A robot's wrist motor sits behind the elbow, and this shaft takes its torque through the hollow forearm. Counting from the shaft's rear end, a slit clamp hub grips the first 12 mm, with a 30 mm bore and two flats 27 mm apart. The same sleeve goes on as a plain 30 mm bore from 16 to 42 mm, where oil must be kept out of the clamp. Lip seals for a 32 mm shaft stand at 73 to 80 and 589 to 596 mm, a 30 × 55 × 13 ball bearing at 597 to 610 mm, and a spur gear with a 29.96 mm bore is shrunk on from 612 to 628 mm. A second shaft, 16 mm thick, turns inside. The shaft goes in from the front, rear end first. Torque is 32 N m, 83 at peak, at 330 rpm. We need 1,500 a year.

Two lips on 32 mm and a 16 mm shaft inside suggest a stock size: ground 42CrMo4 tube, 32 outside and 20 inside. Tube ground in through-feed can carry a fine spiral that pumps oil past a lip, so the seals' two places, 73 to 80 and 589 to 596 mm, are plunge-ground. Otherwise only the ends are turned.

Wind-up matters more than strength. Over 0.6 m, 32 N m twists the tube by about 0.16°. The weakest place is the O-ring groove at 34 mm, where 83 N m makes about 32 MPa.

At the rear the tube drops to 30 mm, with two milled flats for the clamp hub, and the O-ring seals it in the sleeve. A 4 mm cone leads back up to 32 mm, so the rear end slips through each seal and then opens its lip gently. At the front a 30.02 mm journal carries the bearing and then the gear. The 1 mm step behind the bearing is too low to stop it: the ring's corners are rounded by at least 1 mm, and it would need a shoulder of about 35 mm. So the press tool must stop on the shaft's front end when the ring is 18 mm in. The press fit, good for more than 1 kN, then holds it, as a spur gear gives no thrust. The shaft ends level with the gear's seat, at 628 mm.

The model, in build123d:

```python
"""Outer shaft, along x. Its rear end is at x = 106, so each x here is 106 more than the distance from that end."""

import math
from build123d import *

LEAD_IN, PLAY, TIGHT = 0.5, 0.02, 0.008  # chamfer; what a spigot and a bearing's journal differ from their bores, in radius


def oblong(u0, u1, v0, v1, radius=0):
    return [(u0, v0, radius), (u1, v0, radius), (u1, v1, radius), (u0, v1, radius)]


def bends(corners):
    """For each corner: its place, its radius and the unit directions to its two neighbours."""
    flat = [Vector(*c[:2]) for c in corners]
    return [(p, c[2] if len(c) > 2 else 0, (flat[k - 1] - p).normalized(), (flat[(k + 1) % len(flat)] - p).normalized())
            for k, (p, c) in enumerate(zip(flat, corners))]


WRIST_JOINT = 735
SHAFT_BEARING = (30, 55, 13)
KEEPER_X = WRIST_JOINT - 19
SHAFT_BEARING_X = KEEPER_X - SHAFT_BEARING[2]
OUTER_END, OUTER_SEAL_X = 734, 140
OUTER_SHAFT = [(10, 106), (15 - PLAY, 106), (15 - PLAY, 148), (16, 152), (16, SHAFT_BEARING_X), (15 + TIGHT, SHAFT_BEARING_X), (15 + TIGHT, OUTER_END), (10, OUTER_END)]
OUTER_GROOVE = oblong(13.4, 16, OUTER_SEAL_X - 1.25, OUTER_SEAL_X + 1.25)  # its O-ring keeps oil out of the clamp hub
OUTER_FLATS = (27, 124)
UNIT = {"X": Vector(1, 0, 0), "Y": Vector(0, 1, 0), "Z": Vector(0, 0, 1)}
CUT = Mode.SUBTRACT


def spot(axis, level, u, v):
    """The point at that level along the axis; u and v are the other two coordinates in their usual order."""
    return Vector({"X": (level, u, v), "Y": (u, level, v), "Z": (u, v, level)}[axis])


def about(axis, centre=(0, 0)):
    return Axis(spot(axis, 0, *centre), UNIT[axis])


def broken(corners, size=LEAD_IN):
    """An anticlockwise profile with a lead-in chamfer on each square outside corner."""
    out = []
    for corner, (p, radius, back, on) in zip(corners, bends(corners)):
        square = not radius and p.X > 0 and on.cross(back).Z > 0.99
        out += [((p + d * size).X, (p + d * size).Y) for d in (back, on)] if square else [corner]
    return out


def rounds(corners):
    """Each corner as its one point, or as the start, middle and end of its arc."""
    runs = []
    for p, radius, back, on in bends(corners):
        half = math.radians(back.get_angle(on)) / 2
        leg = radius / math.tan(half)
        runs.append([p + back * leg, p + (back + on).normalized() * (radius / math.sin(half) - radius), p + on * leg] if leg > 1e-4 else [p])
    return runs


def sketch(corners, place):
    runs, edges = [[place(p.X, p.Y) for p in run] for run in rounds(corners)], []
    for run, following in zip(runs, runs[1:] + runs[:1]):
        if len(run) == 3:
            edges.append(Edge.make_three_point_arc(*run))
        if (following[0] - run[-1]).length > 1e-5:
            edges.append(Edge.make_line(run[-1], following[0]))
    return Face(Wire(edges))


def outline(corners, axis="Z", level=0):
    """A sketch across the axis."""
    return sketch(corners, lambda u, v: spot(axis, level, u, v))


def profile(corners, axis="Z", centre=(0, 0)):
    """A sketch through the axis, to be revolved."""
    return sketch(corners, lambda r, h: spot(axis, h, centre[0] + r, centre[1]))


def turn(corners, axis="Z", centre=(0, 0), mode=Mode.ADD):
    """Revolves a profile."""
    return revolve(profile(corners, axis, centre), about(axis, centre), mode=mode)


def pad(corners, axis, start, end, mode=Mode.ADD):
    """Extrudes an outline."""
    return extrude(outline(corners, axis, start), end - start, dir=UNIT[axis], mode=mode)


def flats(start, across, end):
    """What is milled off the two sides of a shaft's end, with the cutter's run-out."""
    return [oblong(start - 12, end + 6, side * (across / 2 - PLAY), side * (across / 2 + 14), 6) for side in (1, -1)]


with BuildPart() as shaft:
    turn(broken(OUTER_SHAFT, 0.3), "X")
    turn(OUTER_GROOVE, "X", mode=CUT)
    for flat in flats(OUTER_SHAFT[0][1], *OUTER_FLATS):
        pad(flat, "Y", -20, 20, CUT)

result = shaft.part
```
